Between a trolley's side plate and each of its wheel or roller bearings goes a distance piece. It slips over a 20 mm axle and holds the bearing's inner ring, 33 mm outside, at 29 mm from the plate. The wheel turns around it: its near face is 18.5 mm from the plate, and a circlip in its bore leaves a 41 mm opening. Some axles pass through an upright slot, 20.5 x 24 mm, which the piece has to bridge. Everything is clamped endwise with 15 kN or more, and the clamped joint has to resist up to 141 N m of tipping from the wheel. The yearly need is 96, for indoor use.

The two ends want different diameters. At the plate, a broad foot resists tipping and bridges the slot, so it is 40 mm across. At the bearing, only the inner ring may be touched, so the end is 27 mm.

The foot keeps its full diameter for 15 mm and tapers to the neck by 17 mm, before the turning wheel begins at 18.5 mm. The neck then passes through the circlip's opening with 7 mm to spare all round. The 20.5 mm bore slides over the axle and leaves the locating to the axle's own fits.

The neck has 242 mm² of section, so 15 kN presses it with 62 MPa. It is turned from C45 bar and faced at both ends; if they weren't parallel, the clamp would bend the axle.

CAD program (build123d, mm):

```python
"""Wheel sleeve."""

from build123d import *

WHEEL_SEAT = 29
WHEEL_SLEEVE = dict(outside=[(40, 0), (40, 15), (27, 17), (27, WHEEL_SEAT)], inside=[(20.5, 0), (20.5, WHEEL_SEAT)])


def outline(points, plane=Plane.XY):
    with BuildSketch(plane) as sketch:
        Polygon(*points, align=None)
    face = sketch.sketch.face()
    return face if face.normal_at().dot(plane.z_dir) > 0 else -face


def half_section(outside, inside=None):
    bore = inside or [(0, outside[0][1]), (0, outside[-1][1])]
    return outline([(d / 2, z) for d, z in [*outside, *bore[::-1]]], Plane.XZ)


with BuildPart() as sleeve:
    revolve(half_section(**WHEEL_SLEEVE), Axis.Z)

result = sleeve.part
```
